This is the outer cover of a robot's head, behind its face.

Datum: the middle of the tilt axis, with the face upright.
- The face's rim is part of a ball-ended form of radius 125 mm, its centres 66 mm apart across the head. The shell continues it from 58 mm ahead of the axis.
- A lip on the rim, of the same shape with radius 108.3, reaches 3 mm back from it into the shell.
- Ear cups 74.3 mm across lie on the tilt axis and hold the sides.
- Two rear cameras with 17.8 mm spigots look out from the ball centres, 35° outward and 15° up.
- The neck enters 23° behind straight down, and swings 20° each way. It is 64 mm wide and reaches 33 mm behind its own axis. Where it passes the shell's wall, a notch in its front, as deep as 12 mm behind that axis, takes the shell's front edge. At assembly a drive 44 mm to one side and 56 mm back must pass, and a stop pin with its buffer, 48 mm to the other side and 30 mm back.
- A fixed socket of radius 127.5 lies below.
- Hand pushes of 60 N; 100 a year.

The form is a nearly closed ball, wider inside than any of its openings. A solid core couldn't come out, and a split shell would show a seam. Rotation moulding makes it hollow in one piece, here in PA6 with a 3 mm wall.

The inside of such a moulding isn't accurate, so no fit is taken from it. Every edge that locates is drilled or routed afterwards. The mouth has radius 108.6, 0.3 mm round the lip. The ears are 74.5 mm, 0.1 mm round the cups, and the camera holes 18 mm. Lip and cups hold the shell without screws.

The neck's slot is 70 mm wide in front, 3 mm clear of the neck on each side. Behind, it widens to 102 mm for the drive and the stop pin, which it clears by 3 mm. It runs 76 mm back, since the neck sweeps to about 125 × sin 35° = 72 mm. In front it ends at 35.5 mm, or 16.5° round the ball. With the neck swung fully forward, that edge stands 125 × sin 3.5° = 8 mm behind the neck's axis, within the notch.

The part in build123d (millimetres):

```python
"""Head shell. The surround's lip in its mouth and the cups in its ears hold it, by routed edges only."""

import math
from build123d import *

TILT_RANGE = (3, 43)
HEAD_R, HEAD_HALF, HEAD_WALL = 125, 33, 3  # two half balls with a cylinder between
FACE_X, SURROUND_X, HEAD_SEAM = -62, -58, 0.6
MOUTH_R = 108.6  # the shell's routed mouth; no fit is taken from its moulded inside
SLOT = [(-35.5, 35, 6), (-12, 35, 10), (8, 51, 10), (76, 51, 6)]  # the neck's slot: x, half width and corner
EAR_R = 37
EAR_GAP = 0.25
REAR_CAMERA_AIM, REAR_CAMERA_HOLE = (35, 15), 18  # out and up
DOWN = (Align.CENTER, Align.CENTER, Align.MAX)
X, Y, Z = Vector(1, 0, 0), Vector(0, 1, 0), Vector(0, 0, 1)
SIDES = (-1, 1)  # left, right


def sin(degrees):
    return math.sin(math.radians(degrees))


def cos(degrees):
    return math.cos(math.radians(degrees))


def symmetric(half):
    """An outline from its right half's (x, y, corner radius)."""
    return [(x, -y, r) for x, y, r in half] + half[::-1]


def facing(point, way, across=None):
    """A place at point whose z axis looks along way."""
    return Plane(origin=point, x_dir=across, z_dir=way).location


SLOT_AT = Rot(0, -sum(TILT_RANGE) / 2, 0)  # in the head; z along the neck at the middle of the tilt
EARS = [facing((0, s * HEAD_HALF, 0), Y * s, X) for s in SIDES]
REAR_AIMS = [Vector(cos(REAR_CAMERA_AIM[0]) * cos(REAR_CAMERA_AIM[1]), s * sin(REAR_CAMERA_AIM[0]) * cos(REAR_CAMERA_AIM[1]), sin(REAR_CAMERA_AIM[1])) for s in SIDES]
REAR_CAMERAS = [facing(Y * s * HEAD_HALF + aim * (HEAD_R - 0.5), aim, (Z - aim * aim.Z).normalized()) for s, aim in zip(SIDES, REAR_AIMS)]


def bore(places, d, depth):
    """Holes in the part being built, from each place down its z axis."""
    with Locations(*places):
        Cylinder(d / 2, depth, align=DOWN, mode=Mode.SUBTRACT)


def seated(places, z):
    return [at * Pos(0, 0, z) for at in places]


def block(x, y, z):
    """A box between two x, two y and two z."""
    (x0, x1), (y0, y1), (z0, z1) = sorted(x), sorted(y), sorted(z)
    return Solid.make_box(x1 - x0, y1 - y0, z1 - z0, Plane((x0, y0, z0)))


def outline(points):
    """A face through (u, v) or (u, v, corner radius)."""
    with BuildSketch() as sketch:
        Polygon(*[p[:2] for p in points], align=None)
        for p in points:
            if len(p) > 2 and p[2]:
                fillet(sketch.vertices().sort_by_distance((*p[:2], 0))[0], p[2])
    return sketch.sketch


FAR = 320


def capsule(r):
    """Two half balls with a cylinder between, about the tilt axis."""
    with BuildPart() as solid:
        with BuildSketch():
            SlotCenterToCenter(2 * HEAD_HALF, 2 * r, rotation=90)
            split(bisect_by=Plane.YZ)
        revolve(axis=Axis.Y)
    return solid.part


def oval(r, x0, x1):
    """The face's outline, between two x."""
    with BuildPart() as prism:
        with BuildSketch(Plane.YZ.offset(x0)):
            SlotCenterToCenter(2 * HEAD_HALF, 2 * r)
        extrude(amount=x1 - x0)
    return prism.part


def neck_slot():
    """Wide at the back, where it passes over the tilt drive."""
    return outline(symmetric(SLOT))


with BuildPart() as shell:
    add(capsule(HEAD_R))
    add(capsule(HEAD_R - HEAD_WALL), mode=Mode.SUBTRACT)
    add(block((-FAR, SURROUND_X + HEAD_SEAM), (-FAR, FAR), (-FAR, FAR)), mode=Mode.SUBTRACT)
    add(oval(MOUTH_R, FACE_X, 0), mode=Mode.SUBTRACT)
    with BuildSketch(Plane(SLOT_AT)):
        add(neck_slot())
    extrude(amount=-FAR, mode=Mode.SUBTRACT)
    bore(seated(EARS, HEAD_R), 2 * (EAR_R + EAR_GAP), 20)
    bore(seated(REAR_CAMERAS, 2), REAR_CAMERA_HOLE, 8)

result = shell.part
```
